This piece carries the floor of a robot's serving tub, with 100 N of goods on it, above a steel deck that also holds electronics. Put the datum on the deck, midway between its two rear M4 threads: these lie 110 mm to each side, and two more lie 208 mm ahead of them. The tub rests and is screwed down from above at points 100 mm to each side, 43 mm ahead and 47 mm up, and 166.5 mm ahead and 68 mm up, on a floor that slopes 9.5 degrees. Beneath it stand a circuit board and a computer 154 mm wide and 36 mm high, from 24 to 187 mm ahead, with cables leaving to front and rear; a lidar 55 mm across, hung through the deck from a 96 x 46 mm plate, lifts out 238 mm ahead, and 2,000 robots are built a year.

The electronics fill the middle of the deck, so the support bridges them: a hat section with walls in front and behind and a top that slopes with the tub's floor. It is 2 mm DC01, 250 mm wide, cut by laser, bent four times and zinc plated.

The walls stand 182 mm apart. Two windows in the top leave 122 mm of sheet at mid-span. With all 100 N there on a simple span, the moment is 100 × 182 / 4 = 4.6 N m, which gives about 56 MPa and a sag of 0.7 mm. DC01 yields at 140 MPa or more.

Four M4 nuts are clinched under the top, because the tub's screws come from above and nobody can reach below by then. The front wall has a window 190 mm wide and the rear one 60 mm, for cables and air. The front foot is notched 100 mm wide, so the lidar and its plate can lift past it.

The part in OpenSCAD (millimetres):

```openscad
// Tub support. The front is +y, and the datum on the deck lies at (0, -167, 219).

$fn = 96;
eps = 0.1;

plate_t = 4;
clear_4 = 4.5;  // ISO 273 clearance hole
clinch_hole_4 = 5.4;  // for self-clinching nuts
cup_floor = 2.5;
lean = 9.5;
spine_y = 230;  // the tub's frame: it leans rearward, and its z is square to the tub's floor
deck_z = 215;
deck_top = deck_z + plate_t;
lidar_y = 71;
lidar_d = 55;
lidar_plate = [96, 46];
floor_z = 327;  // top of the tub's floor, on the spine
floor_screws = [[100, -180], [100, -305]];  // the tub's screws
floor_sprue = [0, -240];  // the sprue mark under its floor
floor_cup = [14, 3.5];
floor_seat = floor_z - floor_cup[1];
floor_under = floor_seat - cup_floor;
support_t = 2;
support_w = 250;
support_span = [-154, 28];
support_foot = 22;
support_screw_x = 110;
SIDES = [-1, 1];

// Height of the support's middle line under the tub's floor, at y.
function support_top(y) =
    (floor_under - support_t / 2 + (y - spine_y) * sin(lean)) / cos(lean);

support_line = [
    [support_span[0] - support_foot, deck_top + support_t / 2],
    [support_span[0], deck_top + support_t / 2],
    for (y = support_span) [y, support_top(y)],
    [support_span[1], deck_top + support_t / 2],
    [support_span[1] + support_foot, deck_top + support_t / 2]
];
support_screws = [
    [support_screw_x, support_span[0] - support_foot / 2 - 2],
    [support_screw_x, support_span[1] + support_foot / 2 + 2]
];

function normal(heading) = [-sin(heading), cos(heading)];

function reversed(list) = [for (i = [len(list) - 1 : -1 : 0]) list[i]];

// One face of a bent strip, at a distance to the left of its middle line.
function face(line, t, distance, steps = 24) =
    let (
        last = len(line) - 1,
        r = 1.5 * t,
        h = [for (k = [0 : last - 1])
            atan2(line[k + 1].y - line[k].y, line[k + 1].x - line[k].x)]
    )
    [
        line[0] + distance * normal(h[0]),
        for (k = [1 : last - 1])
            let (
                turn = h[k] - h[k - 1],
                s = sign(turn),
                centre = line[k] + s * r / cos(turn / 2) * normal((h[k - 1] + h[k]) / 2)
            )
            for (i = [0 : steps])
                centre + (distance - s * r) * normal(h[k - 1] + turn * i / steps),
        line[last] + distance * normal(h[last - 1])
    ];

// A strip t thick, bent along a middle line (y, z) with an inner radius of t.
module folded(line, t, width) {
    rotate([90, 0, 90])
        linear_extrude(width, center = true)
            polygon(concat(face(line, t, t / 2), reversed(face(line, t, -t / 2))));
}

module rounded_rectangle(width, height, r) {
    offset(r = r)
        square([width - 2 * r, height - 2 * r], center = true);
}

module on_spine(z) {
    translate([0, spine_y, 0])
        rotate([lean, 0, 0])
            translate([0, 0, z])
                children();
}

difference() {
    folded(support_line, support_t, support_w);

    for (side = SIDES, p = support_screws)
        translate([side * p.x, p.y, deck_top - eps])
            cylinder(d = clear_4, h = support_t + 2 * eps);

    on_spine(floor_seat - 8)
        linear_extrude(8)
            for (side = SIDES) {
                for (p = floor_screws)
                    translate([side * p.x, p.y])
                        circle(d = clinch_hole_4);
                translate([side * 44, floor_sprue.y])
                    rounded_rectangle(64, 110, 10);
            }

    // windows for cables and air
    for (window = [[support_line[2], 60], [support_line[3], 190]]) {
        y = window[0][0];
        top = window[0][1];
        translate([0, y, (deck_top + top) / 2])
            rotate([90, 0, 0])
                linear_extrude(2 * support_t, center = true)
                    rounded_rectangle(window[1], top - deck_top - 22, 8);
    }

    // the lidar passes here
    translate([0, lidar_y, deck_top])
        linear_extrude(2 * (support_t + 1), center = true)
            rounded_rectangle(lidar_plate[0] + 4, lidar_d + 4, 4);
}
```
